A hydraulic cylinder hangs in a block under a steel deck, and its thrust must get from that block into the web of a housing nearby. Measured from the web's face, the block begins 110 mm away and its centre is at 165 mm. The block's end face is 84 mm wide along the cylinder and 45 mm high, with its top against the deck's underside. The cylinder pushes with up to 49 kN parallel to the web, so the piece that bridges the gap is loaded sideways. The web is 90 mm high. 100 pieces a year are needed, all for welded frames that are painted afterwards.

Because the thrust runs across the gap, this is a short cantilever and not a strut. I size it as if the deck gave no help. The moment at the web is 49 kN x 165 mm = 8.1 kN m.

A solid S355 bar with the block's own section, 84 mm deep in the direction of the load and 45 mm high, has a modulus of 52,900 mm³. It sees 153 MPa. A 20 mm high bar of the same depth would see about 344 MPa, which leaves no margin.

The part is therefore a slice of 120 x 45 mm flat bar, sawn to 84 mm and trimmed to 109.5 mm. It has no holes, and no machining but two bevels. Matching the block's section also lines up the faces at the joint, and the top lies flat on the deck for welding.

The flush faces at the block leave no corner for a fillet, and a plain slice would have no groove for a butt weld. The two upright edges of that end are therefore bevelled by 8 mm at 45°. Its lower edge stays square and unwelded, because the block's cap is screwed flat against the block's underside and a bead would hold it off. With a 6 mm throat, the two upright welds then take the 49 kN x 55 mm = 2.7 kN m at that joint with about 130 MPa, and the 49 kN itself with 91 MPa of shear. Together that is √(130² + 3 x 91²) = about 200 MPa, which S355 bears. The slice is trimmed because a bar rolled 110 mm wide may come 2 mm over, and then does not enter the gap. It may also come 2 mm under, and then is too short, so I take the 120 mm bar. At 109.5 mm the slice has 0.5 mm of play in the gap, which the welds bridge.

CAD program (FreeCAD, mm):

```python
"""Short rib. It takes a cylinder's thrust from the block to the housing, and has the block's section.

It is centred on the origin: X spans the gap, with the web's face 55 mm away toward +X and the block's as far toward -X, Y runs along the cylinder, and Z is up.
"""

import FreeCAD as App
import Part
from FreeCAD import Vector

PLATE = 10
CHANNEL = 90
CHANNEL_PITCH = CHANNEL + PLATE
STAGGER = CHANNEL_PITCH / 2  # the cylinder is shifted so far away from the web
HOUSING_X = 525
CYLINDER_X = 305
BLOCK_LENGTH, BLOCK_WIDTH, BLOCK_HEIGHT = 110, 84, 45
BAY_X = HOUSING_X - CHANNEL_PITCH - PLATE / 2
SHORT_RIB = BAY_X - (CYLINDER_X - STAGGER + BLOCK_LENGTH / 2)  # the gap
RIB_FIT_UP = 0.5  # the rib is so much shorter than the gap
RIB_BEVEL = 8  # for the two upright butt welds to the block

length = SHORT_RIB - RIB_FIT_UP
rib = Part.makeBox(length, BLOCK_WIDTH, BLOCK_HEIGHT, Vector(-length / 2, -BLOCK_WIDTH / 2, -BLOCK_HEIGHT / 2))
upright = [e for e in rib.Edges if e.CenterOfMass.x < -length / 2 + 0.01 and abs(e.CenterOfMass.z) < 0.01]
rib = rib.makeChamfer(RIB_BEVEL, upright)  # the lower edge stays square, clear of the block's cap

result = rib
Part.show(result)
```
